A desk lamp's arm is held by friction between two discs, and this is the fixed one, soldered to an upright 12.7 mm tube that passes close beside the pivot. Facing it is a disc 45 mm across with a cable chamber 31 mm across. Between them lies a friction washer, 42 x 32 x 1.5 mm, which must be centred and stand proud; a 4.5 mm gap in it straddles the stop dowel. The pivot is a steel stud with an M6 root 11 mm long and a 7.9 mm shoulder. A 4 mm dowel, 16 mm long, stands 4 mm out of the face at 18.5 mm radius, 60 degrees round from the side away from the tube, and stops the swing. A 4.2 mm cable and a 1.6 mm lead leave a window in the tube towards the joint and make one loose turn round the stud. Misuse can pull the stud with 5.8 kN. Yearly volume is 2,000.

The disc has to hold tube, stud and dowel and still leave room for the cable. It is turned from C360 brass, 45 mm across to match its partner and 19 mm thick, then cross-drilled.

The cross bore is 12.8 mm, for a soldered slip fit, and lies 10.5 mm beside the stud. That leaves 1.1 mm of brass between the bore and the M6 thread. A chamber 31 mm across, 5 mm deep from the face, breaks into the bore, so the cable passes straight from the tube's window into its turn.

A recess 1 mm deep and 42.4 mm across centres the washer and leaves 0.5 mm of it proud. The stud's shoulder seats on a 10 mm boss at the same level. About 8 mm of thread carries 5.8 kN at some 83 N/mm². The dowel hole is 3.98 mm, a press fit, 12 mm deep.

The model, in OpenSCAD:

```openscad
// Post disc.

$fn = 96;
eps = 0.01;

PITCH = 1; // M6 coarse
SLIP = 0.1; // play of slip fits and soldered laps
POST_D = 12.7;
DISC_D = 45;
DISC_T = 19;
DISC_EDGE = 1;
DISC_CHAMFER = 0.3;
OFFSET = 10.5; // post and boom pass this far beside the stud
FRICTION_D = 42;
FRICTION_SEAT = 1;
STUD_ROOT = 11;
CHAMBER_D = 31;
BOSS_D = 10;
POST_CHAMBER = 5;
PIN_R = 18.5;
PIN_ANGLE = 60;
PIN_HOLE = 3.98;
PIN_DEPTH = 12;

// The cutter of a blind hole that goes up from the origin.
module hole(d, depth) {
    translate([0, 0, -eps])
        cylinder(d = d, h = depth + eps);
}

// A blind thread, with its core hole drilled two pitches deeper.
module tapped_hole(d, depth) {
    hole(d, depth);
    hole(d - PITCH, depth + 2 * PITCH);
}

// A clamp disc on its friction face, cross-bored for its tube, with its half of the cable's chamber.
module disc_blank(tube_d, chamber) {
    r = DISC_D / 2;
    difference() {
        rotate_extrude()
            polygon(concat(
                [[0, 0], [r - DISC_CHAMFER, 0], [r, DISC_CHAMFER]],
                [for (a = [0 : 5 : 90])
                    [r - DISC_EDGE + DISC_EDGE * cos(a),
                     DISC_T - DISC_EDGE + DISC_EDGE * sin(a)]],
                [[0, DISC_T]]
            ));
        translate([-OFFSET, 0, DISC_T / 2])
            rotate([90, 0, 0])
                cylinder(d = tube_d + SLIP, h = DISC_D, center = true);
        ring(BOSS_D, CHAMBER_D, chamber);
    }
}

PIN_AT = [PIN_R * cos(PIN_ANGLE), PIN_R * sin(PIN_ANGLE), 0];

// The cutter of a ring-shaped pocket that goes up from the origin.
module ring(bore, d, length) {
    translate([0, 0, -eps])
        linear_extrude(length + eps)
            difference() {
                circle(d = d);
                circle(d = bore);
            }
}

difference() {
    disc_blank(POST_D, POST_CHAMBER);
    hole(FRICTION_D + 0.4, FRICTION_SEAT);
    translate([0, 0, FRICTION_SEAT])
        tapped_hole(6, STUD_ROOT + 1.5);
    translate(PIN_AT)
        hole(PIN_HOLE, PIN_DEPTH);
}
```
